Five hand- or motor-turned shafts enter a vacuum chamber through welded ports. This part guides the shaft and keeps its O-ring in place.

Datum: the port's mouth; heights are outward.

- Port: M12 × 1 thread 7.5 mm deep, then 11 mm bore to a step at 9 mm depth. Below the step lies the O-ring, in a seat 9.1 mm wide and 2.6 deep that this part must close.
- Shaft: ground stainless, 5.95 mm. The port clears it, so this part is its only bearing.
- A sleeve fixed to the shaft turns over this part. It is bored 14.2 mm from 12 mm up, and its inner shoulder runs at 44.05 mm.
- Worst load: a 0.4 kg disc and arm on the shaft, centred about 125 mm off its axis.
- Two of the five must lock by hand with an M3 × 14 thumb screw.
- 200 a year.

The disc's weight gives 0.4 × 9.81 × 0.125 = 0.5 N·m that tries to tip the shaft, so length matters more than diameter. The bore runs the whole way from the step to the sleeve's shoulder, 53 mm. With 0.05 mm of play, a disc 130 mm out dips by only 0.05 / 53 × 130 = 0.12 mm.

Phosphor bronze runs on stainless steel without seizing, so the gland is its own bearing and no bush is needed. It is turned from bar, threaded and nickel plated, then reamed 6 mm, so that the shaft runs on bare bronze.

The 10.5 mm nose reaches 9 mm into the port and lands on its step, which closes the O-ring's seat at its proper depth however hard the gland is tightened. With a hexagon whose underside meets the port's mouth at the same moment, a few hundredths decide which lands first, and the nose may stop short of the step. So the underside stands 0.5 mm clear of the mouth. With a tolerance of 0.2 mm on the nose and as much on the step's depth, 0.5 - 0.2 - 0.2 = 0.1 mm is still open at worst, and the nose always lands.

A 22 mm hexagon, 9.5 mm high, takes the spanner and stays below the sleeve. A cross hole in one flat takes the thumb screw, which bears on the shaft. All five get it, so there is one part. Above, a 14 mm neck fits inside the sleeve.

The model, in FreeCAD:

```python
"""Feed gland."""

from math import cos, radians, sin, sqrt

import FreeCAD as App
import Part
from FreeCAD import Vector

SHAFT_D = 6
GLAND_HIGH = 44
FEED_NOSE = 9
HEX_LOW = 0.5  # Clear of the port's mouth, so that the nose lands on the step
Y = Vector(0, 1, 0)


def polar(r, angle):
    return r * cos(radians(angle)), r * sin(radians(angle))


def circle_of(r, count, start=0):
    return [polar(r, start + 360 * k / count) for k in range(count)]


def rod(d, z0, z1):
    return Part.makeCylinder(d / 2, z1 - z0, Vector(0, 0, z0))


def prism(corners, z0, z1):
    points = [Vector(x, y, z0) for x, y in corners]
    face = Part.Face(Part.makePolygon(points + points[:1]))
    return face.extrude(Vector(0, 0, z1 - z0))


def hexagon(flats, z0, z1):
    return prism(circle_of(flats / sqrt(3), 6), z0, z1)


part = rod(10.5, -FEED_NOSE, HEX_LOW).multiFuse([
    rod(12, -6, -1.5),
    hexagon(22, HEX_LOW, 10),
    rod(14, 10, GLAND_HIGH),
]).removeSplitter()
part = part.cut(rod(SHAFT_D, -FEED_NOSE, GLAND_HIGH))
cross_hole = Part.makeCylinder(3 / 2, 11, Vector(0, 0, 5), Y)
part = part.cut(cross_hole)

result = part
Part.show(result)
```
